This is the front half of a two-part piston for a 40 mm air cylinder, 10 bar in use and 15 in test. Datum: z = 0 at its front face, rearward positive.

It sits on an 11.97 mm stem against the shoulder of a 19.97 mm rod, whose edge has a 0.3 mm chamfer. No air may leak along the stem. A nut behind the rear half clamps the stack with about 8.5 kN.

Between the halves lies a brittle ring magnet, 38 x 28 x 4 mm, which works a switch outside the barrel. It must not carry the clamping force. The rear half has the guide ring, so this half only seals, in both directions.

The front face lands on an elastic ring between 26 and 33 mm diameter. The yearly number is 300.

The magnet's field has to reach the switch, so the piston is aluminium, 6061-T6. All its features are round, and it is turned.

The disc is 39.4 mm wide, 0.3 clear of the bore all round, since the guide ring keeps it centred. It is 10 mm long, with a groove 4 mm wide and 31 mm at the bottom for a bought double-acting seal.

A hub, 27.8 mm wide and 4.2 long, passes through the magnet. It is 0.2 mm longer than the magnet, so the clamping force goes through the hub and the magnet stays loose.

An O-ring, 12 x 1.5 mm, lies in a recess 16 mm wide and 1.2 deep in the front face. The rod's shoulder squeezes it by 0.3 mm and closes the leak along the stem. The shoulder then bears on the ring between 16 and 19.4 mm, about 94 mm², with 8,500 / 94 = 90 MPa.

The part in CadQuery (millimetres):

```python
"""Piston."""

import cadquery as cq

EDGE, LEAD_IN = 0.3, 0.5
BORE = 40
STEM_D = 12
MAGNET_HOLE = 28
MAGNET_L = 4
RING_PLAY = 0.2
PISTON_D, PISTON_L, HUB_D, HUB_L = 39.4, 10, MAGNET_HOLE - RING_PLAY, MAGNET_L + RING_PLAY
PISTON_GROOVE_D, PISTON_GROOVE_W, PISTON_GROOVE_AT = 31, 4, 3
STEM_RING_SEAT_D = 16
STEM_RING_SEAT = 1.2

groove = (
    cq.Workplane("XY", origin=(0, 0, PISTON_GROOVE_AT))
    .circle(BORE / 2)
    .circle(PISTON_GROOVE_D / 2)
    .extrude(PISTON_GROOVE_W)
)

piston = (
    cq.Workplane("XY")
    .circle(PISTON_D / 2)
    .extrude(PISTON_L)
    .edges("%CIRCLE")
    .chamfer(LEAD_IN)
    .faces(">Z")
    .workplane()
    .circle(HUB_D / 2)
    .extrude(HUB_L)
    .faces(">Z")
    .edges()
    .chamfer(LEAD_IN)
    .faces("<Z")
    .workplane()
    .cboreHole(STEM_D, STEM_RING_SEAT_D, STEM_RING_SEAT)
    .edges(cq.selectors.RadiusNthSelector(0))
    .edges("<Z")
    .chamfer(EDGE)
    .cut(groove)
)

result = piston
```
